Eight of these brace the corners of a self-assembly shoe bench, 40,000 a year, each wrapping the outside of a leg where two rails meet it. Leg and rails are 35 mm wide and flush, the leg's edge is rounded to 4 mm, and the long rail starts 35.5 mm from it; on each of the two faces, M6 threads lie 17.5 mm from the leg's edge and 17.5 mm below the rail's top, a further 40 mm along the rail, and a further 40 mm down the leg. The threads may be 0.4 mm out along the rail, the 10 mm bolts must also pass 2 mm of steel and fill 5 mm of thread, and the joint sees up to about 60 N m and, if it slips, must let the leg turn only slightly on the rail, in a hall where it is seen and kicked.

Two equal wings bent from one sheet let the same piece fit every corner, so a single progressive die pierces, trims, bends and parts off all 40,000. The bolt length leaves 3 mm at most; I take 2.5 mm DC01, which bends well.

Each wing is an L, 76 x 76 mm, with 37 mm arms that just cover the 35 mm leg and rail. The arm down the leg reaches past the rail's end at 35.5 mm, so where the rail meets the leg the wing is still at its full height; from there a 36 mm radius in the inner corner brings it down gradually.

The slots are 7.6 mm along the rail and 6.6 mm high. That gives a 6 mm bolt 0.8 mm each way to find its thread, but only 0.3 mm up or down, which limits how far the joint can turn if its friction gives way. The bend's 2 mm inside radius clears the leg's rounder edge, and the free corners are rounded to 1.5 mm.

The model, in CadQuery:

```python
"""Gusset. Wraps a leg's heel, which is the z axis; its top edge lies at z = 0."""

import cadquery as cq

ANGLE = 35
BEND_R = 2                       # inside the square bends; it rounds the corners a little more
GUSSET, GUSSET_T = 76, 2.5       # a wing's length and height
GUSSET_ARM = 37                  # width of a wing's arm and of its tail
GUSSET_COVE_R, GUSSET_CORNER_R = 36, 1.5
BOLT_SLOT = (7.6, 6.6)           # in the gussets: long to find the threads, narrow against sway
BOLT_EDGE = ANGLE / 2            # corner bolt, from the leg's corner and from the rail's top
BOLT_PITCH = 40                  # on to the rail bolt, and down to the tail bolt
BOLT_FAR = BOLT_EDGE + BOLT_PITCH
WING_BOLTS = [(BOLT_EDGE, BOLT_EDGE), (BOLT_FAR, BOLT_EDGE), (BOLT_EDGE, BOLT_FAR)]   # (along, down)


def angle_section(width, t):
    """A sheet bent square: heel at the origin, flanges along +x and +y."""
    return (
        cq.Sketch()
        .polygon([(0, 0), (width, 0), (width, t), (t, t), (t, width), (0, width), (0, 0)])
        .vertices(cq.selectors.NearestToPointSelector((t, t, 0)))
        .fillet(BEND_R)
        .reset()
        .vertices(cq.selectors.NearestToPointSelector((0, 0, 0)))
        .fillet(BEND_R + t)
        .reset()
    )


wing = (
    cq.Sketch()
    .polygon([(-GUSSET_T, 0), (-GUSSET_T, -GUSSET), (GUSSET_ARM, -GUSSET), (GUSSET_ARM, -GUSSET_ARM),
              (GUSSET, -GUSSET_ARM), (GUSSET, 0), (-GUSSET_T, 0)])
    .vertices(cq.selectors.NearestToPointSelector((GUSSET_ARM, -GUSSET_ARM, 0)))
    .fillet(GUSSET_COVE_R)
    .reset()
    .vertices(">X or (<Y exc <X)")
    .fillet(GUSSET_CORNER_R)
    .reset()
    .push([(along, -down) for along, down in WING_BOLTS])
    .slot(BOLT_SLOT[0] - BOLT_SLOT[1], BOLT_SLOT[1], mode="s")
    .reset()
)

gusset = (
    cq.Workplane("XY", origin=(-GUSSET_T, -GUSSET_T, 0))
    .placeSketch(angle_section(GUSSET + GUSSET_T, GUSSET_T))
    .extrude(-GUSSET)
)
# each wing's outline runs through the whole angle; the other wing lies inside its arm
for plane in ("YZ", "XZ"):
    gusset = gusset.intersect(cq.Workplane(plane).placeSketch(wing).extrude(2 * GUSSET, both=True))

result = gusset
```
